Inside a sealed underwater thruster, the motor shaft's rear ball bearing needs a seat. Sizes along the shaft are from the stator's rear face.

- Housing: aluminium can, bore 44.05 mm, stepping in to 38 mm at 20 mm.
- Stator: 44 mm across. Its windings stand out 4.5 mm, up to 40 mm across.
- Bearing: 608 (8 x 22 x 7), from 9 to 16 mm. Its outer ring must slide, so that the rotor can be drawn out forward.
- The shaft pushes rearward on the bearing with 350 N: sea pressure, spring preload and thrust.
- The motor's leads pass to the rear in a rubber sleeve 7 mm across.
- Dry air, warm from the motor.

160 a year, eight to a vehicle.

The 350 N has to go from the bearing's outer ring to the can's step. A disc with a short skirt does it. The skirt, 44 mm outside and 41 inside, touches the stator and clears the windings by 0.5 mm. The disc starts at 8 mm, behind the windings, and its rear face rests on the can's step at 20.

The bearing seat is 22.02 mm, a slip fit, with a shoulder at 16 mm along the shaft. The shoulder's 16 mm hole clears the inner ring and leaves a 3 mm wide ledge. The outer ring, about 19 mm inside and rounded at its edge, presses only on the ledge's outer part, from 19 to 21.4 mm across: 350 N / 76 mm² = 4.6 MPa, which is little for aluminium. Behind the bearing 4 mm of metal remains.

A 7 mm hole for the lead sleeve sits 16 mm off the axis, between seat and rim, with 1.5 mm of wall beside the seat.

Aluminium matches the can's expansion and carries heat. Turning the rim and seat in one chucking keeps the bearing true to the can.

CAD program (CadQuery, mm):

```python
"""Bearing carrier. z runs rearward along the shaft; the stator's rear face is at z = 156."""

import cadquery as cq

BEARING_D, BEARING_SLIP = 22, 0.02  # the outer ring slides in its seat, so that the rotor draws out
BEARING_W, BEARING_Z, BEARING_LIP = 7, 165, 16  # the rear bearing, a 608, stands on a shoulder and takes thrust and sea pressure
STATOR_D = 44
STACK_ZS = (102, 156)
CARRIER_FACE = 164
CARRIER_END = 176
LEAD_HOLE_D = 7
LEAD_HOLE_X = -16

rim, face, seat = STATOR_D - 3, CARRIER_FACE, BEARING_Z + BEARING_W
outer_r = STATOR_D / 2
seat_r = (BEARING_D + BEARING_SLIP) / 2

result = (
    cq.Workplane("XZ")
    .polyline([
        (rim / 2, STACK_ZS[1]),
        (outer_r - 0.3, STACK_ZS[1]),
        (outer_r, STACK_ZS[1] + 0.3),
        (outer_r, CARRIER_END - 0.6),
        (outer_r - 0.6, CARRIER_END),
        (BEARING_LIP / 2, CARRIER_END),
        (BEARING_LIP / 2, seat),
        (seat_r, seat),
        (seat_r, face + 0.5),
        (seat_r + 0.5, face),
        (rim / 2, face),
    ])
    .close()
    .revolve(360, (0, 0, 0), (0, 1, 0))
    .faces(">Z")
    .workplane(origin=(LEAD_HOLE_X, 0, CARRIER_END))
    .hole(LEAD_HOLE_D)
)
```
